Each pole of a breaker is switched by a handle that also carries the contact arm and resets the latch. Datum: the handle's axis, at the pole's middle.

- Case bearings: 3.84 mm bore, from 5.2 to 7.7 mm each side. The case is bored 16.7 mm round the handle. Travel is 41°, from 19° above level.
- A steel tie joins the three tips. Its web lies 19.6 mm in front of the axis; inside it is 6.6 mm high there and narrows 5° a side.
- With the lever level, the arm's two 3.8 mm knuckles sit 12.5 mm behind the axis, 15° up. Its legs lie 3.6 to 4.8 mm off the middle, with a 5.6 mm spring between them. They press forward with 25 N.
- Between 14° and 41° of travel, lift the cradle's tab from 7.0 to 14.4 mm above the axis, about 11.3 mm behind it. The tab reaches 4.8 mm to the right.
- A handle lock needs a 2.5 mm hole across the lever, 12.5 mm in front of the axis.
- Hand load 50 N at the tip; live parts behind.
- 450,000 a year.

A hand touches one end and live copper the other, so the whole handle is insulating phenolic, compression moulded and parted on its middle plane. One slide forms the gap in the fork.

The lever is 10 mm wide and 7 mm thick. Where it leaves the barrel, 50 N bends it with 50 × 12.4 / 82 = 7.6 MPa, which is low for phenolic. Its tip is a dovetail, so the tie can be closed on it. The front of the barrel has an 8 mm radius and fills the case's bore with 0.35 mm to spare.

Behind the axis, two fork legs stand 6.4 mm apart to clear the spring. Their 3.95 mm sockets open to the rear, so the spring's pull keeps the knuckles seated. A finger runs on beyond each socket, and the right-hand one meets the cradle's tab.

The part in build123d (millimetres):

```python
"""Handle."""

from math import radians, tan
from build123d import *

DRAFT = 0.6
LEAD_IN = 0.5
HANDLE_SIDE, BARREL_R, HEEL_R, JOURNAL_D, JOURNAL_END = 5, 8, 5.5, 3.6, 7.5
LEVER_L, LEVER_T, TAPER_FROM = 19.6, 7, 11
HEAD_L, HEAD_SIDE, HEAD_T, DOVETAIL = 4.6, 5.6, 6.6, 5
LOCK_HOLE_AT, LOCK_HOLE_D = 12.5, 2.5
FOOT_R, FOOT_ANGLE, FORK_IN, KNUCKLE_D = 12.5, 15, 3.2, 3.8  # a fork astride the spring, with greased sockets for the arm's knuckles
FORK = [(3, -4, 0), (FOOT_R - 0.5, -3.7), (FOOT_R - 0.5, -1, 0), (FOOT_R + 1, 1, 0),  # lips of the socket
        (FOOT_R + 5.1, 2.2), (FOOT_R + 6, 4.5, 0.3), (FOOT_R + 2, 5.4, 7), (FOOT_R - 1.5, 4.5, 3), (3, 3.6, 0)]  # finger that lifts the cradle's tab


def outline(points, r=0.6):
    """A polygon with round corners; a third number is that corner's own radius."""
    with BuildSketch(mode=Mode.PRIVATE) as sketch:
        with BuildLine():
            FilletPolyline(*[p[:2] for p in points], radius=[p[2] if len(p) > 2 else r for p in points], close=True)
        make_face()
    return sketch.face()


def disc(at, d):
    return Face(Wire.make_circle(d / 2)).moved(Pos(*at))


def drafted(face, start, end, edge=0, draft=DRAFT):
    """A prism from Z = start to end that narrows by the draft; edge rounds its far rim."""
    solid = Solid.extrude(face, (0, 0, abs(end - start)))
    if draft:
        solid = solid.draft(solid.faces().sort_by(Axis.Z)[1:-1], Plane.XY, draft)
    if edge:
        solid = solid.fillet(edge, solid.faces().sort_by(Axis.Z)[-1].edges())
    return (solid if end > start else solid.mirror(Plane.XY)).moved(Pos(Z=start))


def fork_outline():
    with BuildSketch(mode=Mode.PRIVATE) as fork:
        add(outline(FORK))
        add(disc((FOOT_R, 0), KNUCKLE_D + 0.15), mode=Mode.SUBTRACT)
    return Rot(Z=FOOT_ANGLE) * fork.face()


neck = LEVER_L - HEAD_L
neck_side = HEAD_T / 2 - HEAD_L * tan(radians(DOVETAIL))
with BuildSketch() as profile:
    Circle(BARREL_R)
    split(bisect_by=Plane.YZ, keep=Keep.BOTTOM)
    Circle(HEEL_R)
    add(outline([(0, -LEVER_T / 2), (0, LEVER_T / 2), (-TAPER_FROM, LEVER_T / 2), (-neck, neck_side), (-LEVER_L, HEAD_T / 2, 0.6),
                 (-LEVER_L, -HEAD_T / 2, 0.6), (-neck, -neck_side), (-TAPER_FROM, -LEVER_T / 2)], 0))
with BuildPart() as handle:
    add(drafted(profile.face(), 0, HANDLE_SIDE))
    head = [(-neck - 0.3, neck_side - 0.3), (-LEVER_L + 0.2, HEAD_T / 2 - 0.2), (-LEVER_L + 0.2, 0.2 - HEAD_T / 2), (-neck - 0.3, 0.3 - neck_side)]
    add(drafted(outline(head), HANDLE_SIDE, HEAD_SIDE))
    add(drafted(disc((0, 0), JOURNAL_D), HANDLE_SIDE, JOURNAL_END, LEAD_IN))
    add(drafted(fork_outline(), FORK_IN, HANDLE_SIDE))
    add(drafted(disc((-LOCK_HOLE_AT, 0), LOCK_HOLE_D), HANDLE_SIDE, 0), mode=Mode.SUBTRACT)
    mirror(about=Plane.XY)

result = handle.part
```
